Background: a wide brush head hangs in front of a washing robot. It tilts by hand to follow brush wear, and is clamped in place. This part carries its left side.

Datum: the body's front wall, the robot's mid-plane and the glass.
- Front wall: M6 nuts 108 mm left of the mid-plane, 81 and 106 mm up.
- Head: a flat block faces the part from the left, at 132 mm from the mid-plane. An M8 bolt through both is pivot and clamp, 33.3 mm ahead of the wall and 72.5 up.
- A 5 mm pin in the block, 23.0 mm ahead of the pivot and 10.5 below it at working height, must limit the tilt to 3 degrees down and 11 up.
- The head weighs 8.5 kg, shared by two sides, with its centre about 110 mm ahead of the pivot.
- Wash water and sun.
- 200 a year.

The wall's screws and the head's clamp face stand at right angles, so one bend does the job. I cut the blank by laser from 4 mm 5052, bend it to an inside radius of 5 mm and anodise it.

The flange reaches 35 mm towards the robot's middle and takes two M6 screws in 6.6 mm holes. The web's outer face lies at 132 mm, flat against the block, so the M8 bolt squeezes sheet and block directly. Its hole is 8.3 mm, close enough to act as a pivot.

A curved slot, 5.3 mm wide on a radius of 25.3 mm, guides the pin. Its ends stop the head at 3 degrees down and 11 up, so the limits are cut into the sheet and need no setting.

The web is 46 mm high at the flange and 26 at its front end. Half the head, 42 N at 143 mm from the wall, bends it with 6,000 N mm; at 4 × 46² / 6 = 1,411 mm³ that is 4 MPa.

The flange is the weaker section, as the web pulls on it 22 mm beside the screws. If it tips about its lower edge and the upper screw, 36 mm higher, holds alone, that screw takes 6,000 / 36 = 167 N. This bends the sheet flatwise with 167 × 22 = 3,700 N mm. Over some 22 mm of the flange's height, 22 × 4² / 6 = 59 mm³, that is 63 MPa, a third of the 190 MPa at which 5052-H32 yields.

CAD program (CadQuery, mm):

```python
"""Left bracket. x = 0 is the front wall, y = 0 the web's outer face, 132 mm left of the mid-plane, and z = 0 the glass.
x points to the rear, y to the robot's middle. FRONT and BEAM_X count from a line 66 mm behind the wall."""

import math
import cadquery as cq

CLEAR = {3: 3.4, 4: 4.5, 5: 5.5, 6: 6.6, 8: 9}  # ISO 273 medium holes
FRONT = -66
WALL = 4
BEAM_X, BEAM_Z, HEAD_TILT = -161, 66, 6
HEAD_SINK, HEAD_LIFT = 3, 11  # new bristles go from 26 into the glass to 11 clear of it, so the head follows 8 of wear
BLOCK_Y = 138
BLOCK_STEM = 12
HEAD_PIVOT, PLUNGER_AT, PLUNGER_PIN = (62, 0), (38, -8), 5
BRACKET_Y, BRACKET_W, BRACKET_SCREW_Y, BRACKET_SCREW_Z = BLOCK_Y - BLOCK_STEM / 2, 35, 108, (81, 106)
BRACKET_WEB = [(0, 70), (0, 116), (-10, 116), (-66, 74), (-66, 48), (-26, 48), (-10, 70)]

HEAD = cq.Location((BEAM_X, 0, BEAM_Z), (0, 1, 0), -HEAD_TILT)


def placed(x, z):
    """A point of the head, as x and z of the bracket."""
    point = (HEAD * cq.Location((x, 0, z))).toTuple()[0]
    return point[0] - FRONT, point[2]


pivot, pin = placed(*HEAD_PIVOT), placed(*PLUNGER_AT)
reach = math.dist(pivot, pin)
start = math.degrees(math.atan2(pin[1] - pivot[1], pin[0] - pivot[0]))
play = math.degrees(0.15 / reach)


def around(radius, angle):
    """A point on a circle about the pivot."""
    angle = math.radians(angle)
    return pivot[0] + radius * math.cos(angle), pivot[1] + radius * math.sin(angle)


length, height = -BRACKET_WEB[3][0], BRACKET_WEB[1][1]
sheet = (
    cq.Workplane("XY")
    .polyline([(0, BRACKET_W), (0, 0), (-length, 0), (-length, WALL), (-WALL, WALL), (-WALL, BRACKET_W)])
    .close()
    .extrude(height)
    .edges(cq.selectors.NearestToPointSelector((0, 0, height / 2)))
    .fillet(2 * WALL + 1)
    .edges(cq.selectors.NearestToPointSelector((-WALL, WALL, height / 2)))
    .fillet(WALL + 1)
)
web = (
    cq.Workplane("XZ")
    .polyline(BRACKET_WEB)
    .close()
    .extrude(-BRACKET_W)
    .edges("|Y and (<X or <Z)")
    .fillet(6)
)

pivot_hole = cq.Workplane("XZ").moveTo(*pivot).circle(8.3 / 2).extrude(-WALL)

first, last = start + HEAD_SINK - play, start - HEAD_LIFT + play
middle = (first + last) / 2
outer, inner = reach + (PLUNGER_PIN + 0.3) / 2, reach - (PLUNGER_PIN + 0.3) / 2
travel = (
    cq.Workplane("XZ")
    .moveTo(*around(outer, first))
    .threePointArc(around(outer, middle), around(outer, last))
    .tangentArcPoint(around(inner, last), relative=False)
    .threePointArc(around(inner, middle), around(inner, first))
    .tangentArcPoint(around(outer, first), relative=False)
    .close()
    .extrude(-WALL)
)

screws = (
    cq.Workplane("YZ")
    .pushPoints([(BRACKET_Y - BRACKET_SCREW_Y, z) for z in BRACKET_SCREW_Z])
    .circle(CLEAR[6] / 2)
    .extrude(-WALL)
)

result = sheet.intersect(web).cut(pivot_hole).cut(travel).cut(screws)
```
